- Closes the dry end of an oil-metering barrel, backs the return spring, guides the indicator pin and limits the piston's stroke to 7.9 mm. No dose may need setting at assembly.
- Datum: the barrel's end face, with depths going in.
- Barrel: M11x1 tapped 7.5 deep, Ø10 hole to 9.0, then narrowing to Ø9 at 9.9.
- Piston: rear face Ø8.94, resting 16.9 deep.
- Spring: Ø7.7 outside, standing on that rear face, 24.4 long when fitted. 21 N at rest, 34 N at full stroke.
- Pin: Ø3, its tip 9 mm outside the datum at rest, where it should be flush.
- The next barrel's axis is 15 mm away.
- Worst load: 30 bar under a 9 mm piston, 191 N outwards. Tightened at 5 N m.
- Needed: 100,000 a year.

The stroke is the dose, so the piston stops on a sleeve that is part of the cap: 16.9 − 7.9 = 9.0 mm from the flange. Flange, thread, sleeve and spring seat are turned in one chucking of brass bar; 0.05 mm of error is 0.6% of the stroke.

The sleeve is Ø9.6 outside, to pass the Ø10 hole, and Ø8 inside, to guide the spring. With the spring carrying 34 N, it takes 157 N on 12.5 mm² of contact, or 13 MPa.

The spring room runs 7.5 mm out beyond the datum, into the hexagon. At 10 mm across flats that leaves a 1 mm wall. The Ø9.6 neck is weakest: 5 N m puts about 2,270 N on 22.1 mm², or 103 MPa. The Ø14 flange clears its neighbour by 1 mm.

The pin runs in a Ø3.2 hole, with a 90° funnel inside that finds its tip at assembly.

The part in OpenSCAD (millimetres):

```openscad
// Metering cap. Backs the spring and guides the pin; its sleeve stops the piston, and so sets the dose.

$fn = 96;

LENGTH = 52;
THREAD_CHAMFER = 0.7;
EDGE = 0.2;
MOUTH_THREAD = 11;
BRIDGE_TO = 27.5;
STROKE = 7.9;
HEX_CHAMFER = 30;
FLANGE_D = 14;
FLATS = 10;
CAP_FLANGE = 2;
CAP_HEIGHT = 9;
CAP_NECK = 9.6;
CAP_RELIEF = 1.5;
CAP_GRIP = 6;
SLEEVE_D = 9.6;
SPRING_ROOM_D = 8;
SPRING_ROOM_TOP = 7.5;
PIN_HOLE_D = 3.2;
PIN_FUNNEL_D = 4.2;
PISTON_L = 7.6;
BORE_DEEP = LENGTH - BRIDGE_TO;
SLEEVE_L = BORE_DEEP - PISTON_L - STROKE;
EPS = 0.01;


// The solid of an outline of [diameter, z], turned about z.
module turned(outline) {
    rotate_extrude()
        polygon([for (p = outline) [p[0] / 2, p[1]]]);
}


// A hexagon whose corners are chamfered at the top.
module hexagon(flats, bottom, top) {
    over = 1.2 * flats;
    face = flats - EDGE;
    drop = (over - face) / 2 * tan(HEX_CHAMFER);
    intersection() {
        translate([0, 0, bottom])
            cylinder(h = top - bottom, r = flats / 2 / cos(30), $fn = 6);
        turned([[0, bottom], [over, bottom], [over, top - drop], [face, top], [0, top]]);
    }
}


// Outline of the flange and M11x1 thread; the flange bears at z = 0.
function screw_in(flange, neck, relief, grip) = [
    [0, flange],
    [FLANGE_D - 2 * EDGE, flange],
    [FLANGE_D, flange - EDGE],
    [FLANGE_D, 0],
    [neck, 0],
    [neck, -relief],
    [MOUTH_THREAD, -relief - (MOUTH_THREAD - neck) / 2],
    [MOUTH_THREAD, THREAD_CHAMFER - grip],
    [MOUTH_THREAD - 2 * THREAD_CHAMFER, -grip]
];


// Spring room, open at the sleeve's end, then the funnel and hole for the pin.
module bore() {
    turned([
        [0, -SLEEVE_L - EPS],
        [SPRING_ROOM_D, -SLEEVE_L - EPS],
        [SPRING_ROOM_D, SPRING_ROOM_TOP],
        [PIN_FUNNEL_D, SPRING_ROOM_TOP],
        [PIN_HOLE_D, SPRING_ROOM_TOP + (PIN_FUNNEL_D - PIN_HOLE_D) / 2],
        [PIN_HOLE_D, CAP_HEIGHT + EPS],
        [0, CAP_HEIGHT + EPS]
    ]);
}


difference() {
    union() {
        turned(concat(
            screw_in(CAP_FLANGE, CAP_NECK, CAP_RELIEF, CAP_GRIP),
            [[SLEEVE_D, -SLEEVE_L], [0, -SLEEVE_L]]
        ));
        hexagon(FLATS, CAP_FLANGE - EPS, CAP_HEIGHT);
    }
    bore();
}
```
